The watertight hull of a tracked inspection robot needs one part that forms its floor and both end walls, between two flat side plates that close it 214 mm each side of the middle and follow its outline. Its end walls carry a 934 x 444 mm frame, 28 mm wide, whose underside is 270 mm above the ground; the belly must clear the ground by 50 mm, a motor inside reaches down to 61 mm above the ground, and the rear wall takes an M20 switch and an M12 vent, both 215 mm up and 130 mm to the left and right of the middle. Rails on the floor bring in up to 600 N·m from a lifting drive at each end, step edges strike the lower corners, and mass matters; we build 100 a year.

The floor has to fit between 50 and 61 mm above the ground. A 4 mm sheet with its underside at 55 mm does that and leaves 2 mm below the motor.

I make floor, end slopes and end walls from one laser-cut sheet of 5052-H32 with four 45° bends. Separate plates would need four more watertight seams across the hull; this way only the side and frame seams remain. The alloy bends at 5 mm inside radius and welds well. The sheet weighs about 1.3 x 0.428 x 0.004 x 2680 = 6 kg, a third of the same part in steel.

The slopes are 45 x 45 mm, so a step edge meets a ramp and not a square corner. The end walls stand at 465 mm from the middle, under the frame. Holes of 20.5 and 12.5 mm in the rear wall take the switch and the vent, and are cut in the flat.

CAD program (FreeCAD, mm):

```python
"""Hull tub."""

import math
import FreeCAD as App
import Part
from FreeCAD import Vector

HULL_X, HULL_Y, FLOOR_Z, RIM_Z, CHINE = 465, 220, 55, 270, 45
TUB_T = 4
TUB_BEND = 5
SIDE_T = 6
INSIDE_X = HULL_X - TUB_T
INSIDE_Y = HULL_Y - SIDE_T
ISOLATOR_Y, VENT_Y, STERN_Z = -130, 130, 215


def hull_profile(inset, top):
    """The hull's side view, inset from its outer skin, with the radii of the tub's bends."""
    slant = inset * math.tan(math.radians(22.5))
    half = [(HULL_X - CHINE - slant, FLOOR_Z + inset), (HULL_X - inset, FLOOR_Z + CHINE + slant), (HULL_X - inset, top)]
    points = [Vector(x, -INSIDE_Y, z) for x, z in [(-x, z) for x, z in half[::-1]] + half]
    radius = TUB_BEND + TUB_T - inset
    # every bend turns by 45 degrees
    tangent = radius * math.tan(math.radians(22.5))
    sagitta = radius / math.cos(math.radians(22.5)) - radius
    edges = []
    last = points[0]
    for before, corner, after in zip(points, points[1:], points[2:]):
        u = (before - corner).normalize()
        v = (after - corner).normalize()
        start = corner + u * tangent
        middle = corner + (u + v).normalize() * sagitta
        end = corner + v * tangent
        edges.append(Part.LineSegment(last, start).toShape())
        edges.append(Part.Arc(start, middle, end).toShape())
        last = end
    edges.append(Part.LineSegment(last, points[-1]).toShape())
    edges.append(Part.LineSegment(points[-1], points[0]).toShape())
    return Part.Face(Part.Wire(edges))


STERN_HOLES = [(ISOLATOR_Y, 20.5), (VENT_Y, 12.5)]

width = Vector(0, 2 * INSIDE_Y, 0)
tub = hull_profile(0, RIM_Z).extrude(width)
tub = tub.cut(hull_profile(TUB_T, RIM_Z).extrude(width))
for y, d in STERN_HOLES:
    tub = tub.cut(Part.makeCylinder(d / 2, TUB_T, Vector(INSIDE_X, y, STERN_Z), Vector(1, 0, 0)))

result = tub
Part.show(result)
```
